This ring turns with the shaft of a 50,000 rpm spindle and keeps the inner rings of two front bearings apart.
- Shaft journal: 15.005 mm.
- Bearings: 15 x 32 x 9 mm, in tandem. Their inner rings are about 20 mm across at the faces, with gap seals just outside that. Each bearing may come up to 0.25 mm narrow.
- The whole stack fills 22 mm between a housing shoulder and a cap.
- A stationary ring of 27.5 mm bore separates the outer rings. Both bearings must share the axial load evenly, so the two rings' widths must agree within 0.002 mm.
- A shaft nut clamps the stack.
- The complete rotor may have 0.32 g mm of unbalance.
- 500 a year.

Two 9 mm bearings in a 22 mm stack leave 4 mm, and that is the nominal width. Both bearings can be 0.25 mm narrow, so I make the blanks 0.6 mm wider and grind each to its measured stack. Inner and outer ring are ground together on the same table, which is the simplest way to agree within 0.002 mm.

The steel is 100Cr6, turned, hardened and ground, so that the nut's clamping force doesn't dent the faces and change the width. It also grows like the bearing rings beside it.

The bore is 15.015 mm, which slides on by hand with 0.01 mm of play. Sitting 0.005 mm off centre, a 3.8 g ring adds 0.02 g mm, a small share of the allowance. The outside is 19.5 mm, just under the bearing's inner ring, so it can't touch the seals. Edges have 0.2 mm chamfers.

The part in CadQuery (millimetres):

```python
"""Front inner spacer."""

import cadquery as cq

CLOSE = 0.01
FRONT_BORE = 15
FRONT_JOURNAL_D = FRONT_BORE + 0.005  # middle of k5
FRONT_SPACER = 4
SPACER_EDGE = 0.2

bore, outside, width = FRONT_JOURNAL_D + CLOSE, 19.5, FRONT_SPACER

spacer = (
    cq.Workplane("XY")
    .circle(outside / 2)
    .circle(bore / 2)
    .extrude(width)
    .faces("|Z")
    .edges()
    .chamfer(SPACER_EDGE)
)

result = spacer
```
